People inside the flat open the door with this finger piece, which draws a rim lock's latch 13 mm against a spring of 8 to 13 N. It sits on a 6 mm steel stem that stands 8.5 mm out of the case's rear wall at rest, with a vertical 3 mm cross hole 4 mm from the wall; from the stem's axis the case's room face is 10 mm away and the door 15 mm the other way. When let go it strikes the wall and so stops the latch, and 37 mm behind the wall is free at rest. The yearly need is 50,000, in a dry hall, in plain view.

A finger needs a hook that can be reached past the case's face, and a bare surface that wears well. Brass CW617N does both without plating. Hot forging gives the curved shape directly at this volume, and only the holes are drilled and the end at the wall faced. The sides have 1.5° of draft from the middle plane. The edges round the top and bottom faces are rounded to 1 mm, because the finger pulls across them and hot brass doesn't fill a sharp corner in a die.

The hook stands about 21 mm from the wall and its tip reaches about 21 mm from the stem's axis, which is nearly 11 mm beyond the case's face. Between hook and wall there is about 15 mm for a finger.

The boss is 8.4 mm thick and 10.5 mm high. Its 6.1 mm bore, 9 mm deep, takes the whole stem end, so the end face meets the wall and stops the latch. Left as forged, that face isn't flat: it has the draft too, so its top and bottom stand 0.14 mm back and it strikes only on the parting line, beside the bore. The forging is therefore 0.5 mm longer there and is faced flat when the bore is drilled, which leaves a face about 8 mm wide and 10 mm high round the bore. A cross hole 4 mm from that face takes a 3 mm spring pin, 10 mm long, driven in from below.

The model, in CadQuery:

```python
"""Pull."""

import cadquery as cq

PLAY = 0.1
STEM_END_D = 6
SOCKET_L = 9
CROSS_PIN_D = 3
PULL_H, PULL_T, PULL_PIN, PULL_SINK, PULL_DRAFT = 10.5, 8.4, 4, 3.8, 1.5
PULL_EDGE, PULL_STOCK = 1, 0.5  # rounding of the top and bottom edges; length faced off at the wall


def outline(*corners):
    """A sketch from corners (x, y, radius)."""
    face = cq.Sketch().polygon([c[:2] for c in corners + corners[:1]])
    for x, y, radius in corners:
        face = face.reset().vertices(cq.selectors.NearestToPointSelector((x, y, 0))).fillet(radius)
    return face.reset()


def drilled(diameter, depth):
    """What a drill takes from x = 0 towards -x, with its point."""
    return (
        cq.Workplane("XY")
        .polyline([(0, 0), (-depth - 0.3 * diameter, 0), (-depth, diameter / 2), (0, diameter / 2)])
        .close()
        .revolve(360, (0, 0), (1, 0))
    )


def pull_forging():
    """The finger hook, with stock beyond x = 0, where its faced end bears on the rear wall."""
    half = PULL_T / 2
    # Corners of 1.2 or more leave room for the edges' rounding, after the draft
    hook = outline((PULL_STOCK, -half, 1.2), (PULL_STOCK, half, 1.2), (-16.5, half, 9), (-18.7, -9, 20), (-21, -20, 1.2), (-18, -21, 1.2), (-15.8, -16.5, 5), (-14.8, -half, 9))
    return (
        cq.Workplane("XY")
        .placeSketch(hook)
        .extrude(PULL_H / 2, taper=PULL_DRAFT)
        .faces(">Z")
        .edges()
        .fillet(PULL_EDGE)
        .mirror("XY", union=True)
    )


result = (
    pull_forging()
    .cut(cq.Workplane("YZ").rect(2 * PULL_T, 2 * PULL_H).extrude(2 * PULL_STOCK))  # faced flat
    .cut(drilled(STEM_END_D + PLAY, SOCKET_L))
    .faces("<Z")
    .workplane(origin=(-PULL_PIN, 0, 0))
    .cskHole(CROSS_PIN_D, PULL_SINK, 90)
)
```
